- First gear on a small DC motor in a robot vacuum's wheel drive.
- Datum: the motor's mounting face.
- Motor shaft: 2.3 mm, knurled to 2.38 mm from 2.6 to 7.1 mm, ending at 7.5 mm.
- Driven wheel: 38 teeth, module 0.5, 20°, profile shift -0.3, axis 12.5 mm away, teeth from 3.2 to 6.2 mm.
- Reduction wanted: about 3.2:1.
- With the motor it must pass through a 10 mm hole.
- 4,900 rpm in normal running; 0.016 N m at stall, in both directions.
- Greased, closed gearbox.
- 200,000 a year.

At 12.5 mm centres and module 0.5 the two gears share 50 teeth, so this one has 12, for 3.17:1. Twelve teeth would be undercut. A shift of +0.3 cures that, since (17 - 12) / 17 = 0.29, and it matches the wheel's -0.3, so the centre distance stays standard.

This is the fastest gear and the smallest, and it has to grip a knurl. Brass C360 does that without creeping, and it turns and hobs quickly from bar.

The bore is 2.3 mm, 0.08 mm under the knurl's crests. Between bore and tooth root 1.4 mm of metal remains. The length of 4.5 mm covers the whole knurl and overlaps the 3 mm wheel at both ends. A chamfer at one end of the bore starts it on the shaft.

At stall the teeth carry 0.016 / 0.003 = 5.3 N. The tips measure about 7.3 mm across, so the pinion passes the 10 mm hole.

The model, in CadQuery:

```python
"""Motor pinion, drawn from its free end: z = 0 lies 7.1 mm from the motor's mounting face, and +z points to the motor, as does the bore's chamfer."""

import math
import cadquery as cq


def polar(radius, angle):
    return radius * math.cos(math.radians(angle)), radius * math.sin(math.radians(angle))


LEAD_IN = 0.3
STAGES = [(0.5, (12, 0.3), (38, -0.3)), (0.5, (14, 0.3), (37, -0.3)), (0.6, (13, 0.3), (37, -0.3)), (0.8, (10, 0.4), (26, 0))]
PRESSURE_ANGLE = 20
BACKLASH = 0.14
DEDENDUM = 1.25
TIP_ROOM = 0.25
ROOT_FILLET = 0.38
CENTRES = [12.5, 12.75, 15, 14.7]
PINION_L = 4.5
PINION_BORE = 2.3

PINION, WHEEL = 1, 2  # places in a stage


def root_radius(stage, gear):
    teeth, shift = STAGES[stage][gear]
    return STAGES[stage][0] * (teeth / 2 - DEDENDUM + shift)


def tip_radius(stage, gear):
    return CENTRES[stage] - root_radius(stage, PINION if gear == WHEEL else WHEEL) - TIP_ROOM * STAGES[stage][0]


def toothing(stage, gear, z):
    """An involute spur gear's outline with filleted roots, and a tooth on +x."""
    module, (teeth, shift), angle = STAGES[stage][0], STAGES[stage][gear], math.radians(PRESSURE_ANGLE)
    pitch, root, tip, blend = module * teeth / 2, root_radius(stage, gear), tip_radius(stage, gear), ROOT_FILLET * module
    base = pitch * math.cos(angle)
    involute = lambda a: math.tan(a) - a
    thick = module * (math.pi / 2 + 2 * shift * math.tan(angle)) - BACKLASH / 2
    half = lambda r: math.degrees(thick / (2 * pitch) + involute(angle) - involute(math.acos(min(base / r, 1))))

    # The fillet leaves the flank at the radius form, on the involute or on the radial line under it, and meets the root circle at the angle foot
    if root + blend > math.hypot(base, blend):
        form, foot = math.hypot(base, math.sqrt((root + blend) ** 2 - base ** 2) - blend), half(root + blend) + math.degrees(blend / base)
    else:
        form, foot = math.sqrt((root + blend) ** 2 - blend ** 2), half(base) + math.degrees(math.asin(blend / (root + blend)))
    radii = [form + (tip - form) * k / 5 for k in range(6)]

    outline = cq.Workplane("XY", origin=(0, 0, z)).moveTo(*polar(root, -foot))
    for k in range(teeth):
        mid = 360 * k / teeth
        outline = (
            outline
            .radiusArc(polar(form, mid - half(form)), blend)
            .spline([polar(r, mid - half(r)) for r in radii[1:]], includeCurrent=True)
            .threePointArc(polar(tip, mid), polar(tip, mid + half(tip)))
            .spline([polar(r, mid + half(r)) for r in radii[-2::-1]], includeCurrent=True)
            .radiusArc(polar(root, mid + foot), blend)
            .threePointArc(polar(root, mid + 180 / teeth), polar(root, mid + 360 / teeth - foot))
        )
    return outline.close()


pinion = (
    toothing(0, PINION, 0)
    .extrude(PINION_L)
    .faces(">Z")
    .workplane(origin=(0, 0, PINION_L))
    .cskHole(PINION_BORE, PINION_BORE + 2 * LEAD_IN, 90)
)

result = pinion
```
